This wall closes the right side of a portable wafer-frame rack and carries its wire gate. Origin: bottom front inner corner; x rearward, y outward, z up, mm.
- Fixed body: x 0–276, y 0–12, z 0–205.
- Twelve frames, 1.2 thick, edges at y 6 ±1.5, undersides z 18.44 + 12.68n; 12.5 N.
- Gate: 2.5 wire, axis x 21, y 6, arms 30 long at z 4.25 and 188. Below, a stub rises to z 14; above, a 3 mm pin sits with its shoulder at z 176 on a spring, 2.9 × 10.5; its tail, 1.8 wide, runs on inside the spring to z 168.3 and ends the press on the bore's floor. Locks 8.6° outward of rearward and 50° inward; a 2.8 press frees it.
- Rod, diameter 10, axis x 215, y 0; M3 threads z 27, 167.
- Cover underside z 182, edge y 7.25; M4 slots x 65, 258, y 4, for small-head screws, heads 5.5 wide.
- Tray, z 193–205: M4 threads x 88, 146, z 199; lifts 75 N.
- Bars x 123, 255: tongue 12 wide to y 10, z 1–5.5; flange to y 0.8, z 5.5–9; M3 holes y 4.
- Stacking pins, diameter 4, x 138, y 6, 5 proud.
- Water-washed; 500 yearly.

The gate shapes the front of this wall. Both front corners are stepped back to x 55, below z 3 and above z 182, so the arms can swing past. Under the lower step are two notches, 3 wide and 2.5 deep, at the two locking angles; a 2.8 press clears them by 0.3. An upright groove, 8 wide and 3 deep, takes the open wire below the outer face.

The pin's bore is 3.2 wide and 16.5 deep, which leaves 2.7 mm above the top slot. The stub has a 2.8 hole, opened to 8 mm at its mouth for the wire's bend.

I mill the plate from 6061-T6 and anodise it. The slots, 4.9 high and 7.5 deep, are all cut from one zero. The rod gets a half-round seat, the bars get mortises from below, and the cover's screws are reached from the top edge. Two outer pockets, 3 deep, save weight and leave 1.5 mm behind the slots.

The model, in FreeCAD:

```python
"""Right plate."""

import FreeCAD as App
import Part
from FreeCAD import Vector
from math import radians, sqrt, tan

WIDTH, DEPTH, HEIGHT = 288, 276, 205
RIB_SPAN, SLOT_SPAN = 264, 279
SLOTS, PITCH, SLOT_W, FIRST_FLOOR = 12, 12.68, 4.9, 18.44  # the first slot's lower face stands 18.44 over the base
PLATE = (WIDTH - RIB_SPAN) / 2
SLOT_DEPTH = (SLOT_SPAN - RIB_SPAN) / 2
SLOT_Z = [FIRST_FLOOR + SLOT_W / 2 + i * PITCH for i in range(SLOTS)]
NOSE, LIP, EDGE = 5, 1, 0.5  # entry taper, lead-in on the slots' lips, edge chamfer
CORNER = 3  # inside corners of the steps
POCKET_DEPTH, POCKET_R, POCKET_LOW, POCKET_HIGH = 3, 10, 16.5, 191
REAR_POCKET = (226, 266)
RIGHT_POCKET = (65, 201)
THREAD_PITCH = {2.5: 0.45, 3: 0.5, 4: 0.7}
CLEARANCE = {3: 3.4, 4: 4.5}
POINT = tan(radians(31))  # height of a 118 degree drill point over its radius
FRAME_X = 117
FRAME_H = 12
FRAME_Z = HEIGHT - FRAME_H
FRAME_SCREW_OFF, FRAME_SCREW_Z, FRAME_CBORE, FRAME_CBORE_DEPTH = 29, 199, 8, 5
FRAME_SCREWS = [(FRAME_X + s * FRAME_SCREW_OFF, FRAME_SCREW_Z) for s in (-1, 1)]
COVER_Z = 182
COVER_SCREW_Y = 136
RIGHT_COVER_X = (65, 258)
ACCESS_D = 6
ACCESS_CSK = 6.6
COVER_SCREW_D, COVER_THREAD = 4, 6.1
BAR_X = (123, 255)
BAR_SEAT = 5.5
BAR_TOP = 9
WEB_W = 12
BAR_GROOVE_W, BAR_GROOVE_DEPTH = 4, 1
BAR_GROOVE_Z = (BAR_SEAT + BAR_TOP) / 2
BAR_SCREW_Y = 136
BAR_THREAD = 8.5
BAR_PLAY = 0.2
MORTISE_W = WEB_W + 2 * BAR_PLAY
ROD_X = 215
ROD_D = 10
ROD_SCREW_Z = (27, 167)
ROD_SCREWS = [(ROD_X, z) for z in ROD_SCREW_Z]
ROD_CBORE, ROD_CBORE_DEPTH = 6.5, 3
ROD_HOLE = 4  # wide, so that the acetal can grow when warm
STACK_X, STACK_D, STACK_PROUD, STACK_CHAMFER = 138, 4, 5, 0.4
STACK_L, STACK_DRILL, STACK_BORE, STACK_CSK = 12, 3.8, 3.97, 4.5  # a dowel, pressed to the end of a reamed hole
STACK_SEAT = STACK_L - STACK_PROUD - STACK_CHAMFER + (STACK_D - STACK_DRILL) / 2
STACK_DRILL_DEPTH = STACK_SEAT + 0.5
SOCKET_D, SOCKET_DEPTH, SOCKET_CSK = 5, 6, 7  # holes for the pins of the cassette below
STEP_X, STEP_LOW = 55, 3
GATE_X = 21
GATE_ARM = 30
GATE_GROOVE_X, GATE_GROOVE_W, GATE_GROOVE_DEPTH, GATE_RELIEF = 50, 8, 3, 2.5
GATE_OPEN = 8.6
GATE_SHUT = -50
LOCK_W = 3
LOCK_DEPTH = 2.5
STUB_BORE = 2.8
STUB_BORE_DEPTH = 12
BEND_ROOM = 8
BEND_ROOM_DEPTH = 4.5
GATE_BORE = 3.2
GATE_BORE_DEPTH = 16.5
FROM_BELOW = App.Rotation(Vector(1, 0, 0), 90)  # turns a hole to run up from the bottom edge
FROM_ABOVE = App.Rotation(Vector(1, 0, 0), -90)  # turns a hole to run down from the top edge


def placed(shape, position, rotation):
    return shape.transformed(App.Placement(position, rotation).toMatrix())


def prism(points, direction):
    return Part.Face(Part.makePolygon(points + points[:1])).extrude(direction)


def bore(d, depth):
    """A flat-bottomed hole, down from the origin."""
    return Part.makeCylinder(d / 2, depth, Vector(0, 0, 0), Vector(0, 0, -1))


def drilled(d, depth):
    """A blind hole with its drill point, down from the origin."""
    point = Part.makeCone(d / 2, 0, POINT * d / 2, Vector(0, 0, -depth), Vector(0, 0, -1))
    return bore(d, depth).fuse(point)


def countersunk(d, csk, depth):
    """A hole with a 90 degree countersink, down from the origin."""
    sink = Part.makeCone(csk / 2, 0, csk / 2, Vector(0, 0, 0), Vector(0, 0, -1))
    return bore(d, depth).fuse(sink)


def core_depth(size, thread):
    return thread + 3 * THREAD_PITCH[size]


def tapped(size, thread):
    """A blind tapped hole, down from the origin."""
    return drilled(size - THREAD_PITCH[size], core_depth(size, thread)).fuse(bore(size, thread))


def counterbored(x, y, d, cbore, cbore_depth):
    """A screw hole through the plate, with its seat in the outer face."""
    return [
        Part.makeCylinder(d / 2, PLATE, Vector(x, y, 0)),
        Part.makeCylinder(cbore / 2, cbore_depth, Vector(x, y, PLATE - cbore_depth)),
    ]


def pocket(front, rear):
    box = Part.makeBox(rear - front, POCKET_HIGH - POCKET_LOW, POCKET_DEPTH,
                       Vector(front, POCKET_LOW, PLATE - POCKET_DEPTH))
    corners = [e for e in box.Edges if abs(e.Vertexes[0].Z - e.Vertexes[1].Z) > POCKET_DEPTH / 2]
    return box.makeFillet(POCKET_R, corners)


def right_outline():
    """Stepped back at both front corners, for the gate's arms."""
    x = STEP_X - CORNER
    low, high = STEP_LOW - CORNER, COVER_Z + CORNER  # the lower corner runs out at the bottom edge
    mid = CORNER / sqrt(2)
    lower = Part.Arc(Vector(x, STEP_LOW, 0), Vector(x + mid, low + mid, 0), Vector(STEP_X, low, 0))
    upper = Part.Arc(Vector(STEP_X, high, 0), Vector(x + mid, high - mid, 0), Vector(x, COVER_Z, 0))
    rear = Part.makePolygon([
        Vector(STEP_X, low, 0),
        Vector(DEPTH, 0, 0),
        Vector(DEPTH, HEIGHT, 0),
        Vector(STEP_X, HEIGHT, 0),
        Vector(STEP_X, high, 0),
    ])
    front = Part.makePolygon([
        Vector(x, COVER_Z, 0),
        Vector(0, COVER_Z, 0),
        Vector(0, STEP_LOW, 0),
        Vector(x, STEP_LOW, 0),
    ])
    return Part.Face(Part.Wire([lower.toShape(), rear, upper.toShape(), front]))


def mortise(x):
    r = MORTISE_W / 2
    z = BAR_SCREW_Y - RIB_SPAN / 2
    arch = Part.Arc(Vector(x - r, 0, z), Vector(x, 0, z + r), Vector(x + r, 0, z))
    sides = Part.makePolygon([
        Vector(x + r, 0, z),
        Vector(x + r, 0, 0),
        Vector(x - r, 0, 0),
        Vector(x - r, 0, z),
    ])
    return Part.Face(Part.Wire([arch.toShape(), sides])).extrude(Vector(0, BAR_SEAT, 0))


def flared(width, depth, lip):
    """Section of a groove with chamfered lips: u is the depth, v runs across."""
    half = [(0, width / 2 + lip), (lip, width / 2), (depth, width / 2)]
    return half + [(u, -v) for u, v in reversed(half)]


def lock_notch():
    """A round-bottomed groove along x, down from the origin."""
    r = LOCK_W / 2
    z = r - LOCK_DEPTH
    floor = Part.Arc(Vector(0, -r, z), Vector(0, 0, -LOCK_DEPTH), Vector(0, r, z))
    sides = Part.makePolygon([Vector(0, r, z), Vector(0, r, 0), Vector(0, -r, 0), Vector(0, -r, z)])
    return Part.Face(Part.Wire([floor.toShape(), sides])).extrude(Vector(GATE_ARM, 0, 0))


# x runs to the rear, y up, z from the inner face outward
plate = right_outline().extrude(Vector(0, 0, PLATE))

# Pockets and screw seats
cuts = [pocket(*RIGHT_POCKET), pocket(*REAR_POCKET)]
for x, y in FRAME_SCREWS:
    cuts += counterbored(x, y, CLEARANCE[4], FRAME_CBORE, FRAME_CBORE_DEPTH)
for x, y in ROD_SCREWS:
    cuts += counterbored(x, y, ROD_HOLE, ROD_CBORE, ROD_CBORE_DEPTH)
plate = plate.cut(cuts)
plate = plate.makeChamfer(EDGE, [e for e in plate.Edges if e.BoundBox.ZMin > PLATE - 0.01])

# Entry taper
plate = plate.cut(prism([Vector(0, 0, 0), Vector(NOSE, 0, 0), Vector(0, 0, NOSE)], Vector(0, HEIGHT, 0)))

# Frame slots, cover groove and bar groove
cuts = [
    prism([Vector(0, z + v, u) for u, v in flared(SLOT_W, SLOT_DEPTH, LIP)], Vector(DEPTH, 0, 0))
    for z in SLOT_Z
]
cuts.append(Part.makeBox(DEPTH, FRAME_Z - COVER_Z, SLOT_DEPTH, Vector(0, COVER_Z, 0)))
cuts.append(Part.makeBox(DEPTH, BAR_GROOVE_W, BAR_GROOVE_DEPTH, Vector(0, BAR_GROOVE_Z - BAR_GROOVE_W / 2, 0)))
plate = plate.cut(cuts)

# Stop rod seat
plate = plate.cut(Part.makeCylinder(ROD_D / 2, COVER_Z, Vector(ROD_X, 0, 0), Vector(0, 1, 0)))

# Bottom edge: mortises for the bars and a stacking socket
plate = plate.cut([mortise(x) for x in BAR_X])
cuts = [
    placed(tapped(3, BAR_THREAD), Vector(x, BAR_SEAT, BAR_SCREW_Y - RIB_SPAN / 2), FROM_BELOW)
    for x in BAR_X
]
socket = drilled(SOCKET_D, SOCKET_DEPTH).fuse(countersunk(SOCKET_D, SOCKET_CSK, SOCKET_DEPTH))
cuts.append(placed(socket, Vector(STACK_X, 0, PLATE / 2), FROM_BELOW))
plate = plate.cut(cuts)

# Top edge: stacking pin, and the cover's screws under their access holes
pin_hole = drilled(STACK_DRILL, STACK_DRILL_DEPTH).fuse(countersunk(STACK_BORE, STACK_CSK, STACK_SEAT))
cuts = [placed(pin_hole, Vector(STACK_X, HEIGHT, PLATE / 2), FROM_ABOVE)]
for x in RIGHT_COVER_X:
    z = COVER_SCREW_Y - RIB_SPAN / 2
    cuts.append(placed(countersunk(ACCESS_D, ACCESS_CSK, FRAME_H), Vector(x, HEIGHT, z), FROM_ABOVE))
    cuts.append(placed(tapped(COVER_SCREW_D, COVER_THREAD), Vector(x, COVER_Z, z), FROM_ABOVE))
plate = plate.cut(cuts)

# Groove for the open gate; its front lip is cut back at both ends
groove = [
    Vector(GATE_GROOVE_X + v, 0, PLATE - u)
    for u, v in flared(GATE_GROOVE_W, GATE_GROOVE_DEPTH, EDGE)
]
plate = plate.cut(prism(groove, Vector(0, HEIGHT, 0)))
cuts = []
for y in (STEP_LOW, COVER_Z):
    x, z = GATE_GROOVE_X - GATE_GROOVE_W / 2, PLATE - GATE_GROOVE_DEPTH
    relief = [
        Vector(x + GATE_RELIEF, y, z),
        Vector(x, y + GATE_RELIEF, z),
        Vector(x - GATE_RELIEF, y, z),
        Vector(x, y - GATE_RELIEF, z),
    ]
    cuts.append(prism(relief, Vector(0, 0, GATE_GROOVE_DEPTH)))
plate = plate.cut(cuts)

# Gate pivots and locking notches
plate = plate.cut(placed(bore(GATE_BORE, GATE_BORE_DEPTH), Vector(GATE_X, COVER_Z, PLATE / 2), FROM_ABOVE))
pivot = Vector(GATE_X, STEP_LOW, PLATE / 2)
plate = plate.cut(placed(drilled(STUB_BORE, STUB_BORE_DEPTH), pivot, FROM_BELOW))
plate = plate.cut(placed(bore(BEND_ROOM, BEND_ROOM_DEPTH), pivot, FROM_BELOW))
for angle in (GATE_OPEN, GATE_SHUT):
    plate = plate.cut(placed(lock_notch(), pivot, FROM_BELOW * App.Rotation(Vector(0, 0, 1), angle)))

result = plate.removeSplitter()
Part.show(result)
```
